Without extra weight the robot floats. Its dry box has room for a stack of four identical plates, at least 0.7 kg together, as low as possible. Datum: the centre of the box's inside floor, z up. The walls stand at x = ±60 and y = ±63. From them ribs 24 mm high reach in to x −47.3, at y ±20, and to y ±47.3, at x −34. A battery of 0.29 kg has its centre at x 40; its cradle's wall begins at x 18.8 and spans y ±22. Two motors, 36 mm across, hang at (0,±43) down to z 11. Plugs hang above to z 41. Two posts, 6.8 mm wide at the foot, stand at (−34,±33) and end at z 23.2; a screw and a 9 mm washer on each will clamp the stack. The weight should balance the battery sideways and must not shift when the robot is dropped in. Make 120,000 plates a year.

Steel is the cheapest dense material here, and four plates of 6 mm can be blanked where one of 24 mm could not. The stack ends at z 24, 0.8 mm above the posts, so the washers clamp steel and not plastic. But hot-rolled steel of this thickness may come some 0.25 mm thin, and four such plates would end at z 23.0, under the posts' tops, and lie loose. So the steel must be ordered at no less than 5.85 mm: four plates then reach z 23.4.

That is higher than the motors' lower ends, so the outline goes round them: a bar from x −47 to −21, 94 mm long, and a tongue 46 mm wide that runs between the motors to x 18.5. The motors have at least 2 mm of clearance. The bar stops 0.3 mm short of the walls' ribs, which share its knocks with the posts: at their feet these have only 0.2 mm of play in the holes, so the lowest plate meets them first.

Each plate weighs about 4,160 mm² × 6 × 7.85 g/cm³ = 196 g, so four make 0.78 kg. Their centre lies at x −20: 0.78 × 20 = 16 kg·mm, which more than balances the battery's 0.29 × 40 = 12. Holes of 7.2 mm slip over the posts. The corners are rounded for the die, and zinc guards the steel against damp.

CAD program (FreeCAD, mm):

```python
"""Ballast plate."""

import math
import FreeCAD as App
import Part
from FreeCAD import Vector

BALLAST = [(-47, -47, 4), (-21, -47, 4), (-21, -23, 3), (18.5, -23, 4), (18.5, 23, 4), (-21, 23, 3), (-21, 47, 4), (-47, 47, 4)]  # it sinks the robot, and offsets the battery
BALLAST_THICK = 6
BALLAST_HOLE = 7.2
BALLAST_SCREWS = [(-34, 33), (-34, -33)]


def outline(corners, z):
    """The edges at height z round corners (x, y, radius), which run anticlockwise."""
    points = [Vector(x, y, z) for x, y, _ in corners]
    marks = []
    for k, point in enumerate(points):
        back = (points[k - 1] - point).normalize()
        ahead = (points[(k + 1) % len(points)] - point).normalize()
        half, middle = back.getAngle(ahead) / 2, (back + ahead).normalize()
        radius = corners[k][2]
        run = radius / math.tan(half)
        marks.append((point + back * run, point + middle * (radius / math.sin(half) - radius), point + ahead * run))
    edges = []
    for k, (start, mid, end) in enumerate(marks):
        edges.append(Part.LineSegment(marks[k - 1][2], start).toShape())
        edges.append(Part.Arc(start, mid, end).toShape())
    return edges


plate = Part.Face(Part.Wire(outline(BALLAST, 0))).extrude(Vector(0, 0, BALLAST_THICK))
for x, y in BALLAST_SCREWS:
    plate = plate.cut(Part.makeCylinder(BALLAST_HOLE / 2, BALLAST_THICK, Vector(x, y, 0)))

result = plate
Part.show(result)
```
